Under a balancer's arm, air valves and hoses hang between two flat steel side plates, 1.52 mm thick and 128.1 mm apart; design what closes the housing from below and behind. From the elbow axis and the arm's underside, the side plates' edge starts 832 mm ahead and 40 mm down, falls straight to 128 mm ahead and 137 mm down, runs level to 55 mm behind, slopes at 45 degrees to 89 mm behind and 103 mm down, then climbs upright to 22 mm above the underside, 1.8 mm behind the arm's end. Midway between the plates, a regulator's 20 mm adjuster at 413 mm ahead must be reached from below, and a 20 mm silencer at 272 mm must blow out freely. It bears only knocks, in dry halls. Yearly need: 60.

The side plates' edge bends the same way at every corner, so one strip can follow all of it and leave no joints across the belly. I laser-cut it from 1.52 mm DC01, which folds well and welds to side plates of the same thickness.

It is 128.1 mm wide, to lie between the plates, and about 1,065 mm long when flat. Three folds shape it: 7.8 degrees at the knee and two of 45 degrees at the heel. Two of 45 replace one square corner, as the edge asks. All have an inner radius of one sheet thickness.

A 46 mm hole under the adjuster leaves 13 mm all round for fingers. One of 29 mm under the silencer lets the air out. The front end stays a plain edge.

The model, in CadQuery:

```python
"""Housing belly. One strip between the sides, folded at the knee and twice at the heel.

The origin is a front corner of its outer face. The front run lies flat, y runs back along it, and z points into the housing.
The HOUSING points are (y, z) from the elbow axis, negative ahead, and from the arm's middle, 64 mm above its underside.
"""

import math
import cadquery as cq

T1 = 1.52
T10 = 9.53
ARM_W = 128
ARM_REAR = 78
HOUSING_FRONT, HOUSING_KNEE, HOUSING_HEEL, HOUSING_TOP = (-832, -104), (-128, -201), 34, -42
HOUSING_W = ARM_W + 2 * T1 + 0.1
HOUSING_SLOPE = math.degrees(math.atan2(HOUSING_FRONT[1] - HOUSING_KNEE[1], HOUSING_KNEE[0] - HOUSING_FRONT[0]))
BOOSTER_Y = -413
STOP_VALVE_Y = -272

HOUSING_REAR = ARM_REAR + T10 + T1 + 0.3
HOUSING_LINE = [HOUSING_FRONT, HOUSING_KNEE, (HOUSING_REAR - HOUSING_HEEL, HOUSING_KNEE[1]), (HOUSING_REAR, HOUSING_KNEE[1] + HOUSING_HEEL), (HOUSING_REAR, HOUSING_TOP)]

width, folds = HOUSING_W - 2 * T1, (HOUSING_SLOPE, 45, 45)


def fold_line(inset):
    """The (y, z) corners of the folded strip, inset from its outer face, with sharp folds."""
    eased = [0, *(inset * math.tan(math.radians(angle / 2)) for angle in folds), 0]
    y, z, heading = 0, inset, 0
    points = [(y, z)]
    for k, (a, b) in enumerate(zip(HOUSING_LINE, HOUSING_LINE[1:])):
        run = math.dist(a, b) - eased[k] - eased[k + 1]
        heading = math.radians(sum(folds[:k]))
        y, z = y + run * math.cos(heading), z + run * math.sin(heading)
        points.append((y, z))
    return points


outer, inner = fold_line(0), fold_line(T1)
belly = cq.Workplane("YZ").polyline(outer + inner[::-1]).close().extrude(width)

# the folds have an inner radius of T1
for corners, radius in ((outer[1:-1], 2 * T1), (inner[1:-1], T1)):
    for y, z in corners:
        belly = belly.edges(cq.selectors.NearestToPointSelector((width / 2, y, z))).fillet(radius)

for d, y in ((46, BOOSTER_Y), (29, STOP_VALVE_Y)):  # under the regulator's adjuster and the silencer
    along = (y - HOUSING_FRONT[0]) / math.cos(math.radians(HOUSING_SLOPE))
    belly = belly.cut(cq.Workplane("XY").center(width / 2, along).circle(d / 2).extrude(T1))

result = belly
```
